A toy quadcopter of 25 g needs a propeller that turns clockwise seen from above and lifts 6.3 gf at about 28,500 rpm, and 10 gf at 36,000 rpm, for no more than 0.28 and 0.45 mN·m. It is driven by a plain 0.8 mm shaft that stands 4.6 mm out of the motor's end face. Heights from that face: a motor clip reaches up to 1.2 mm at radius 2.8 to 4.1, screw bosses reach 4.0 mm from radius 14.6 outward, guard ribs stand at radius 16.2, and a grid lies at 8.1 mm. Two go on each aircraft, 400,000 a year, and they must survive being stopped by a curtain.

Thin blades that get stopped at speed call for a tough plastic, so this is moulded PA6.

The three blades reach a diameter of 29.7 mm, which leaves 1.3 mm to the ribs. They are widest near half radius, with a chord of 7.4 mm, and their pitch falls from 29° there to about 20° at the tip, where the air is met faster. The section is a cambered aerofoil with 0.25 mm edges. Between the edges it is 0.8 mm thick at the root and 0.5 mm at the tip, so that the nylon fills the mould.

The bore is 4.2 mm deep. Three flats in it, set for a 0.75 mm circle, crush on the 0.8 mm shaft and hold without glue, and a small funnel starts the shaft. With the hub's foot 0.4 mm off the motor, its top ends 1.1 mm under the grid. A shallow pit on top hides the gate's scar.

The part in FreeCAD (millimetres):

```python
"""Propeller CW. Its hub's foot is on z = 0, 0.4 mm above the motor's end face; MOTOR_Z and PROP_Z are heights above the aircraft's feet."""

import math
import FreeCAD as App
import Part
from FreeCAD import Vector

MOTOR_L = 15
MOTOR_Z = 3.3
SHAFT_L = 4.6
PROP_Z, HUB_H, HUB_D, STEM_D, STEM_H = 18.7, 6.6, 4.4, 3, 3.6
PROP_BORE, PROP_GRIP = 0.9, 0.75  # three flats in the bore crush on the shaft
HUB_PIT_D, HUB_PIT_H = 1.1, 0.3  # it hides the gate's scar
BLADES, BLADE_EDGE, BLADE_CAMBER = 3, 0.25, 0.05
FOIL = [(0.1, 0.9), (0.35, 1), (0.75, 0.9)]  # share of the chord from the leading edge, share of the thickness
BLADE_ROOT = [(1.2, 1, 5.4, -1, 4.3, 0.8), (4, 1.7, 5.7, -2.8, 3.1, 0.8), (6.6, 2.1, 5.8, -4.4, 2.2, 0.75)]
BLADE_TIP = [BLADE_ROOT[-1], (10, 1.9, 5.8, -3.5, 3.4, 0.7), (13, 1.2, 5.7, -2.3, 4.5, 0.6), (14.8, 0.1, 5.6, -1.3, 5.1, 0.5)]


def camber_line(r, lead_y, lead_z, trail_y, trail_z):
    """A blade's middle line: the leading edge, the stations of FOIL, and the trailing edge."""
    lead, chord = Vector(r, lead_y, lead_z), Vector(0, trail_y - lead_y, trail_z - lead_z)
    return [lead + chord * s + Vector(0, 0, 4 * s * (1 - s) * BLADE_CAMBER * chord.Length) for s in (0, *(s for s, _ in FOIL), 1)]


def blade_section(r, *sizes):
    """A cambered aerofoil, square to the blade's radius."""
    *edges, thickness = sizes
    line = camber_line(r, *edges)
    chord = line[0] - line[-1]
    halves = [Vector(0, 0, t / 2 * chord.Length / chord.y) for t in (BLADE_EDGE, *(share * thickness for _, share in FOIL), BLADE_EDGE)]
    sides = []
    for side in (1, -1):
        curve = Part.BSplineCurve()
        curve.interpolate([p + half * side for p, half in zip(line, halves)])
        sides.append(curve.toShape())
    lead, trail = [Part.makeLine(line[end] - halves[end], line[end] + halves[end]) for end in (0, -1)]
    return Part.Wire([sides[0], trail, sides[1], lead])


def make_propeller_ccw():
    root, tip = [Part.makeLoft([blade_section(*row) for row in rows], True, False, False, 8) for rows in (BLADE_ROOT, BLADE_TIP)]
    blade = root.fuse(tip)

    outline = Part.makePolygon([
        Vector(0, 0, HUB_H),
        Vector(0, 0, 0),
        Vector(STEM_D / 2 - 0.05, 0, 0),
        Vector(STEM_D / 2, 0, STEM_H),
        Vector(HUB_D / 2, 0, STEM_H),
        Vector(HUB_D / 2 - 0.05, 0, HUB_H - 1.4),
    ])
    ellipse = Part.Ellipse(Vector(HUB_D / 2 - 0.05, 0, HUB_H - 1.4), Vector(0, 0, HUB_H), Vector(0, 0, HUB_H - 1.4))
    dome = Part.ArcOfEllipse(ellipse, 0, math.pi / 2).toShape()
    hub = Part.Face(Part.Wire(outline.Edges + [dome])).revolve(Vector(0, 0, 0), Vector(0, 0, 1), 360)
    propeller = hub.multiFuse([blade.rotated(Vector(0, 0, 0), Vector(0, 0, 1), i * 360 / BLADES) for i in range(BLADES)])

    bore_h = MOTOR_Z + MOTOR_L + SHAFT_L - PROP_Z
    # a triangle's corners are twice as far from its centre as its flats
    corners = [Vector(PROP_GRIP * math.cos(a), PROP_GRIP * math.sin(a), 0) for a in (0, 2 * math.pi / 3, 4 * math.pi / 3)]
    flats = Part.Face(Part.makePolygon(corners + corners[:1])).extrude(Vector(0, 0, bore_h))
    propeller = propeller.cut(Part.makeCylinder(PROP_BORE / 2, bore_h).common(flats))
    propeller = propeller.cut(Part.makeCone(PROP_BORE / 2 + 0.15, PROP_GRIP / 2 - 0.05, 0.4))
    return propeller.cut(Part.makeCone(HUB_PIT_D / 2 - 0.1, HUB_PIT_D / 2, HUB_PIT_H, Vector(0, 0, HUB_H - HUB_PIT_H)))


result = make_propeller_ccw().mirror(Vector(0, 0, 0), Vector(0, 1, 0))
Part.show(result)
```
